A small gear motor hangs shaft-up under a crawler's nose and needs a watertight cover over its lower end. z is up from the gearbox's face. The motor is 28 mm across, and its terminals reach z = -76. The cover slides over a metal head: 29.9 mm across up to z = 7, with an O-ring for a 30 mm bore at z = 2.5 to 4.6; then 31.4 mm up to a 44 mm flange at z = 14. The head has M3 threads on its fore and aft sides at z = 9.5. A 5 mm lead must leave aft, sealed in about 10 mm of resin, and a 10 x 5 mm leak probe lies on the floor. The unit passes a slot 45 mm wide and, fore and aft, 49 mm long, and nothing may hang below z = -101. Sea water at 2 bar. Five a year.

PVC doesn't corrode, and the pressure asks little of it: on a 36 mm body with 3 mm of wall, 0.2 x 18 / 3 = 1.2 MPa. It is turned from bar.

The bore is 30 mm where the O-ring seals. Above z = 7 the mouth widens to 31.5 mm, so the ring passes the two screw holes untouched and then meets a cone of about 20 degrees that squeezes it gently. A 44 mm collar round the mouth gives the screws 6 mm of wall and still passes the slot; over the heads of M3 button screws it measures 47.3 mm, along the slot's 49.

The motor's room ends at z = -78.5. Below it a well 14 mm across gives the lead space to turn sideways, into a 10 mm hole at z = -86. The 11 mm of plastic between well and outside hold the resin. The hole is open to the well, with 2.5 mm free round the lead, so a foam washer 1 mm thick on the lead closes its inner end before the resin is poured. The ledge round the well is 8 mm wide, but a leak probe there would stay dry until some 2 ml of water had filled the well and stood 2.5 mm under the terminals. The probe therefore goes on the well's floor, at z = -92: it is 11.2 mm from corner to corner, and the well is 14 mm across. With a 3 mm floor the can ends at z = -95.

The model, in FreeCAD:

```python
"""Pan motor can."""

import FreeCAD as App
import Part
from FreeCAD import Vector

EDGE = 0.5
CLEAR = {3: 3.4, 4: 4.5, 5: 5.5, 6: 6.6, 8: 9}
X = Vector(1, 0, 0)

WIRE_WAY = 10
SH_SPIGOT = 14
SH_D = 44
SH_SCREW_Z = 9.5
SC_D, SC_BORE, SC_FLOOR = 36, 30, -78.5
SC_MOUTH, SC_CONE = 31.5, (5, 7)
PAN_CAN_END, PAN_PORT_Z, PAN_WAY_D, PAN_WAY_END = -95, -86, 14, -92


def bored(d, depth, at, normal):
    """The cutter of a hole that goes in against normal, from 1 mm outside."""
    return Part.makeCylinder(d / 2, depth + 1, at + normal, -normal)


# The (diameter, z) corners of the turned profile, with its outer edges chamfered; the floors of bores stay square.
outer = [
    (SC_D - 2 * EDGE, PAN_CAN_END),
    (SC_D, PAN_CAN_END + EDGE),
    (SC_D, 0),
    (SH_D - 2 * EDGE, 0),
    (SH_D, EDGE),
    (SH_D, SH_SPIGOT - EDGE),
    (SH_D - 2 * EDGE, SH_SPIGOT),
]
inner = [
    (0, PAN_CAN_END),
    (0, PAN_WAY_END),
    (PAN_WAY_D, PAN_WAY_END),
    (PAN_WAY_D, SC_FLOOR),
    (SC_BORE, SC_FLOOR),
    (SC_BORE, SC_CONE[0]),
    (SC_MOUTH, SC_CONE[1]),
    (SC_MOUTH, SH_SPIGOT - EDGE),
    (SC_MOUTH + 2 * EDGE, SH_SPIGOT),
]
points = [Vector(d / 2, 0, z) for d, z in outer + inner[::-1]]
section = Part.Face(Part.makePolygon(points + points[:1]))
can = section.revolve(Vector(0, 0, 0), Vector(0, 0, 1), 360)

holes = [bored(CLEAR[3], 9, Vector(s * SH_D / 2, 0, SH_SCREW_Z), X * s) for s in (1, -1)]
# the lead leaves aft, toward -x, so that nothing hangs below the can
holes.append(bored(WIRE_WAY, SC_D / 2, Vector(-SC_D / 2, 0, PAN_PORT_Z), -X))

result = can.cut(holes)
Part.show(result)
```
